Above the feed of a ball launcher turns a flat disc that could pinch fingers. It needs a cover through which a jam can be seen. Measure from the disc's axis; z is from the table.

- The disc is 90 mm across, z 298 to 300, and should be kept from lifting. Its hub, 11 mm across, ends at z 315.5.
- The cover stands on a round shelf, 95 mm across, at z 293. Two hoods, level with its top, widen it to y ±47 between x -36.5 and -20. Screws of 2.2 mm come up through the hoods at (-26.5, ±42.7).
- A ball passage with a round collar, 54.5 mm across, rises 58 mm away toward -x. The disc turns into it through a slot in the collar.
- A 6 mm shaft is lowered in from above each time the hopper is fitted, without the user seeing it. It carries a clip 11 mm across at z 317.4 and must find the hub. Its end is chamfered to 5 mm, the hub's mouth is 8 mm wide, and both have a flat. The shaft can rise 30 mm in the hopper, which centres it within 1 mm once seated.
- Above the hub, there is free room up to z 345.
- Knocks from balls and hands; indoors; 4,000 a year.

Visibility and knocks together point to polycarbonate, moulded in a polished tool and parted at the rim. The wall is 1.6 mm.

The shape follows what turns inside: a low dome over the disc and a 35 mm lobe over the hub. At the disc's level about 0.6 mm remains all round. A ring under the dome ends at z 300.3, 0.3 mm above the disc, and keeps it from lifting.

The lobe's top has an 11.6 mm hole with a 0.8 mm chamfer. It catches the shaft as the hopper comes down and lets the clip in. It does not centre the shaft: 2.8 mm remains to each side, and the hub's mouth takes up only 1.5 mm. A shaft further off stands on the hub until the seated hopper has brought it within 1 mm, and drops in when the flats meet.

Toward the ball passage the dome is cut away on a 55.3 mm circle, which leaves at least 0.2 mm round the collar. Two small bosses outside the rim, over the shelf's hoods, take the screws from below, so the clear top has no screw heads. Six slim ribs stand on the outside.

CAD program (build123d, mm):

```python
"""Cam cover."""

import math
from build123d import *

DRAFT, RIB_DRAFT = 1.0, 0.6
SMALL_PILOT = 1.85
SMALL_BOSS = 4.8
LAND = 2.8
SIDE = Plane.XZ
SHAFT_X = 58
BLOCK_Z = (212, 293)
COLLAR_D = 54.5
DOME_R, DOME_TOP, LOBE_R, LOBE_TOP, DOME_WALL = 47.3, 302.5, 17.5, 319, 1.6
DOME_RIBS, DOME_RIB_D, LOBE_RING, LOBE_HOLE = range(-90, 91, 36), 1.6, (16, 0.6), 11.6
DOME_SCREWS = [(-26.5, 42.7), (-26.5, -42.7)]  # through the shelf's hoods
CAM_Z = (298, 300)


def polar(at, r, angle):
    return at[0] + r * math.cos(math.radians(angle)), at[1] + r * math.sin(math.radians(angle))


def discs(d, points=((0, 0),)):
    with BuildSketch() as s, Locations(*points):
        Circle(d / 2)
    return s.sketch


def shape(points, r=0, inset=0):
    if sum(a[0] * b[1] - a[1] * b[0] for a, b in zip(points, [*points[1:], points[0]])) < 0:
        points = points[::-1]
    with BuildSketch() as s:
        Polygon(*points, align=None)
        if inset:
            offset(amount=-inset, kind=Kind.INTERSECTION)
        if r:
            fillet(s.vertices(), r)
    return s.sketch


def slot(a, b, width):
    with BuildSketch() as s:
        SlotCenterPoint(((a[0] + b[0]) / 2, (a[1] + b[1]) / 2), b, width)
    return s.sketch


def prism(sketch, z0, z1, taper=0.0, on=Plane.XY, edge=0):
    """A sketch extruded from height z0 to z1 of a plane. It narrows by taper on the way; edge rounds its far end."""
    with BuildPart() as p:
        extrude(sketch, amount=abs(z1 - z0), dir=(0, 0, 1), taper=taper)
        if edge:
            fillet(p.edges().group_by(Axis.Z)[-1], edge)
    return (p.part if z1 > z0 else p.part.mirror(Plane.XY)).moved(on.offset(z0).location)


def pad(*args, **words):
    add(prism(*args, **words))


def pocket(*args, **words):
    add(prism(*args, **words), mode=Mode.SUBTRACT)


def turned(profile, r=0):
    """Points (radius, z) revolved about z."""
    with BuildPart() as p:
        revolve(shape(profile, r).moved(SIDE.location), Axis.Z)
    return p.part


def seat(d, points, z0, z1, lead=0.4, land=LAND):
    """Bores from z0 to z1: a lead-in chamfer, a drafted length and a parallel land."""
    way, drafted = math.copysign(1, z1 - z0), abs(z1 - z0) - lead - land
    mouth = d / 2 + max(drafted, 0) * math.tan(math.radians(0.7))
    bore = turned([(0, z0), (mouth + lead, z0), (mouth, z0 + way * lead), *([(d / 2, z1 - way * land)] if drafted > 0 else []), (d / 2, z1), (0, z1)])
    add([bore.moved(Pos(*p)) for p in points], mode=Mode.SUBTRACT)


def dome_body(inset):
    return prism(discs(2 * (DOME_R - inset)), BLOCK_Z[1], DOME_TOP - inset, DRAFT, edge=0 if inset else 0.8) + prism(discs(2 * (LOBE_R - inset)), DOME_TOP - 3, LOBE_TOP - inset, DRAFT, edge=0 if inset else 0.8)


def collar_notch():
    return prism(discs(COLLAR_D + 0.8, [(-SHAFT_X, 0)]), BLOCK_Z[1], DOME_TOP, DRAFT)


with BuildPart() as p:
    add(dome_body(0))
    for x, y in DOME_SCREWS:
        pad(slot((x, y), (x * 0.92, y * 0.92), SMALL_BOSS), BLOCK_Z[1], BLOCK_Z[1] + 7, DRAFT)
    pad(discs(DOME_RIB_D, [polar((0, 0), DOME_R - 0.3, a) for a in DOME_RIBS]), BLOCK_Z[1], DOME_TOP - 1, DRAFT)
    pad(discs(LOBE_RING[0]), LOBE_TOP, LOBE_TOP + LOBE_RING[1], 20)
    add(dome_body(DOME_WALL), mode=Mode.SUBTRACT)
    pad(discs(2 * LOBE_R) - discs(2 * LOBE_R - 2.4), DOME_TOP - DOME_WALL, CAM_Z[1] + 0.3)  # keeps the cam down
    pocket(discs(SMALL_PILOT, DOME_SCREWS), BLOCK_Z[1], BLOCK_Z[1] + 5.5, RIB_DRAFT)
    add(collar_notch(), mode=Mode.SUBTRACT)
    seat(LOBE_HOLE, [(0, 0)], LOBE_TOP + LOBE_RING[1], LOBE_TOP - DOME_WALL, 0.8)

result = p.part
```
